Beside a small robot, a slim upright carries the operator's panel and a signal light. It stands on a steel plate; heights are from the plate's top.

- Signal light at about 1.1 m. Its foot is a square plug, 17.6 mm wide and 25 mm long, held by one 2.9 mm tapping screw from the rear, 12 mm below the top.
- Panel on the rear face: two M4 screws at 290 and 410 mm, about 1 kg with its pendant.
- Junction box on the left face: two M4 screws at 210 and 240 mm. A 6 mm cable enters midway between them, through a rubber grommet for an 11 mm hole in 2 mm sheet.
- That cable and the light's 5 mm cable run down inside and out at the bottom, through a 14 mm hole in the plate.
- Somebody may push the top sideways with 50 N.
- Dry factory hall; 120 needed each year.

The light's plug asks for an 18 mm square inside, and the grommet for a 2 mm wall. Standard 22 × 22 × 2 mm tube gives both. I saw it to 1,106 mm from S235, which can be welded to the plate and powder-coated. Such tube has a weld seam inside, which can stand up by more than the plug's 0.4 mm of play, so it is filed flush over the top 30 mm.

A 2 mm wall is too thin for M4 threads, so the four fixings are 6 mm holes, countersunk to 8 mm, for flush rivet nuts. These reach 11 mm in from the outer face and leave 9 mm of the inside free, enough for either cable to pass. The light's screw has a 3.2 mm hole.

The 11 mm cable hole is the weakest place, not the foot. At 225 mm a 50 N push at the top makes 44 N m and about 74 MPa there, against 60 MPa at the foot and a yield of 235. The top gives way by about 11 mm and springs back.

The model, in FreeCAD:

```python
"""Mast. The solid stands on z = 0, the plate's top; the heights named below are from the floor, 110 mm lower."""

import FreeCAD as App
import Part
from FreeCAD import Vector

PLATE_TOP = 110
MAST = 22
MAST_TOP = 1216
MAST_TUBE = (MAST, MAST, 2)
MAST_PORT = 11
PANEL_SCREWS = (400, 520)
JUNCTION_Z = 335


def rounded_bar(w, h, length, radius):
    bar = Part.makeBox(w, h, length, Vector(-w / 2, -h / 2, 0))
    return bar.makeFillet(radius, [e for e in bar.Edges if e.Length > length / 2])


def cutter(at, along, d, depth, sink=0):
    """What drill and countersink take out, from z = 0 downward."""
    r = d / 2
    mouth = [(sink / 2, 0.5), (sink / 2, 0), (r, r - sink / 2)] if sink else [(r, 0.5)]
    points = [(0, 0.5), *mouth, (r, -depth), (0, -depth - 0.6 * r), (0, 0.5)]
    profile = Part.Face(Part.makePolygon([Vector(x, 0, z) for x, z in points]))
    tool = profile.revolve(Vector(0, 0, 0), Vector(0, 0, 1), 360)
    tool.Placement = App.Placement(at, App.Rotation(Vector(0, 0, 1), -along))
    return tool


def rivet_holes():
    return [*[cutter(Vector(0, MAST / 2, z - PLATE_TOP), Vector(0, -1, 0), 6, MAST_TUBE[2], sink=8) for z in PANEL_SCREWS],
            *[cutter(Vector(-MAST / 2, 0, JUNCTION_Z + z - PLATE_TOP), Vector(1, 0, 0), 6, MAST_TUBE[2], sink=8) for z in (-15, 15)]]


def mast_holes():
    tower_screw = cutter(Vector(0, MAST / 2, MAST_TOP - PLATE_TOP - 12), Vector(0, -1, 0), 3.2, MAST_TUBE[2])
    port = cutter(Vector(-MAST / 2, 0, JUNCTION_Z - PLATE_TOP), Vector(1, 0, 0), MAST_PORT, MAST_TUBE[2])
    return [*rivet_holes(), tower_screw, port]


length = MAST_TOP - PLATE_TOP
holes = mast_holes()

w, h, wall = MAST_TUBE
tube = rounded_bar(w, h, length, 1.5 * wall)
tube = tube.cut(rounded_bar(w - 2 * wall, h - 2 * wall, length, 0.5 * wall))
for hole in holes:
    tube = tube.cut(hole)

result = tube.removeSplitter()
Part.show(result)
```
